We need a swivelling clamp for the ends of a straight steel pushrod, 1.2 mm thick, in a model aircraft's steering. Two sit on each rod, two rods to an aircraft: 40,000 a year.

Each clamp pivots in a 2.6 mm hole through a plastic lever 1.5 mm thick. Measured from the lever's outer face, the rod should pass no more than 3 mm away, square to the pivot. Besides turning, the clamp must rock about 3 degrees in its hole, since the two levers do not move in parallel planes.

The rod's length is set at assembly, steplessly, with a hand tool from the outer end, and must then hold 21 N both ways. The clamp must stay in its hole through vibration, yet come out for repair. Keep it within 7 mm outside the lever and 4 mm on the other side. Expect damp grass.

A round part with one cross hole is lathe work, and free-cutting brass C360 threads cleanly at this size. Nickel plating deals with the damp.

The barrel is 4 mm across and 5.6 mm long. The rod passes through a 1.3 mm hole, 2 mm above the shoulder, and an M2 x 3 set screw from the end clamps it and finishes flush. Tightened to 0.05 N·m the screw presses with about 125 N; two faces at a friction of 0.15 hold 37 N against 21.

The pin is 2.4 mm thick in the 2.6 mm hole, with 2.2 mm between shoulder and clip for a 1.5 mm lever. That play allows the 3 degrees of rocking. Bending from the offset rod is at most 21 x 3.1 / 1.36 = 48 MPa.

A groove 1.5 mm in diameter and 0.45 mm wide takes a standard E-clip, with a 0.9 mm collar beyond it and a chamfer to lead the pin in.

CAD program (CadQuery, mm):

```python
"""Rod stopper. The barrel stands on z = 0; its pin, with the groove for the clip, points down."""

import cadquery as cq

STOPPER_D, STOPPER_L, STOPPER_PIN_D, STOPPER_PIN_L, STOPPER_COLLAR = 4, 5.6, 2.4, 2.2, 0.9
CLIP_GROOVE_D = 1.5
CLIP_GROOVE_W = 0.45
STOPPER_HOLE_D, STOPPER_HOLE_Z, STOPPER_BORE, STOPPER_TAPPED = 1.3, 2, 4.9, 3.7

pin, groove, collar = STOPPER_PIN_D / 2, CLIP_GROOVE_D / 2, -STOPPER_PIN_L - CLIP_GROOVE_W
end = collar - STOPPER_COLLAR
stopper = (
    cq.Workplane("XZ")
    .polyline([
        (0, end), (pin - 0.3, end), (pin, end + 0.3), (pin, collar), (groove, collar), (groove, -STOPPER_PIN_L),
        (pin, -STOPPER_PIN_L), (pin, 0), (STOPPER_D / 2, 0), (STOPPER_D / 2, STOPPER_L - 0.2), (STOPPER_D / 2 - 0.2, STOPPER_L),
        (1, STOPPER_L), (1, STOPPER_L - STOPPER_TAPPED), (0.8, STOPPER_L - STOPPER_TAPPED),
        (0.8, STOPPER_L - STOPPER_BORE + 0.5), (0, STOPPER_L - STOPPER_BORE),
    ])
    .close()
    .revolve(360, (0, 0), (0, 1))
)
cross_hole = (
    cq.Workplane("XZ", origin=(0, 0, STOPPER_HOLE_Z))
    .circle(STOPPER_HOLE_D / 2)
    .extrude((STOPPER_D + 1) / 2, both=True)
)

result = stopper.cut(cross_hole)
```
